- Floor of a drawer with a bowed front. Two per chest, 3,000 a year.
- Datum: the centre of the bow, with distances measured toward the front.
- The front's inner face is at radius 424 mm. Its groove reaches radius 430 and has ends rounded to 15 mm.
- The sides' inner faces are 458 mm apart, with grooves 6 mm deep. All grooves can be cut to suit the bottom's thickness.
- The drawer back stands on the bottom, between 47 and 59 mm from the datum. The bottom must slide in from behind, under it, and then be held there.
- Load: 70 N of clothes spread out, and 200 N once as a proof load.
- Humidity changes with the seasons; clothes lie directly on it.

Six-millimetre plywood is enough here. Taken as a plain strip from front to back, 458 mm wide over a 365 mm span, 200 N gives 200 × 365 / 8 / (458 × 6² / 6) = 3.3 MPa, and the side grooves relieve it further. Solid wood this wide would swell in its grooves.

The panel is nested on a router and painted. It is 469 mm wide with a front edge at radius 429.5, half a millimetre short of every groove bottom. The front corners are rounded to 15 mm to match the groove's ends. The rear edge is straight and flush with the outside of the drawer back, and two countersunk 3.5 mm screws at ±120 mm go up into the back and keep the bottom from sliding out.

CAD program (CadQuery, mm):

```python
"""Drawer bottom. Drawn underside up."""

import math

import cadquery as cq

R = 447  # face of rails, borders and shut drawers
SLACK = 0.5
STRIP_T = 5
FIELD_R = R - STRIP_T
BEARER_X = 254
PANEL_SCREW = 3.5
SLIDE_ROOM = 13
FRONT_T = 18
BOX_T = 12
BOX_REAR = -59
BOX_X = BEARER_X - SLIDE_ROOM - BOX_T / 2  # middle of a side
BOTTOM_T = 6
BOTTOM_GROOVE = 6
BOTTOM_SCREW_X = (-120, 120)
FRONT_GROOVE_END = 15


def screw_holes(body, places, screw):
    return (
        body.copyWorkplane(cq.Workplane("XY"))
        .pushPoints(places)
        .cskHole(screw + 0.5, 2 * screw, 90)
    )


def bottom_panel():
    reach = BOTTOM_GROOVE - SLACK
    front_r = FIELD_R - FRONT_T + reach
    side_x = BOX_X - BOX_T / 2 + reach
    rear_y = BOX_REAR + BOX_T
    corner_y = -math.sqrt(front_r**2 - side_x**2)
    return (
        cq.Workplane("XY")
        .moveTo(-side_x, rear_y)
        .lineTo(-side_x, corner_y)
        .threePointArc((0, -front_r), (side_x, corner_y))
        .lineTo(side_x, rear_y)
        .close()
        .extrude(-BOTTOM_T)
        .edges("|Z and (not >Y)")
        .fillet(FRONT_GROOVE_END)
    )


bottom = screw_holes(
    bottom_panel(),
    [(x, BOX_REAR + BOX_T / 2) for x in BOTTOM_SCREW_X],
    PANEL_SCREW,
)

result = bottom
```
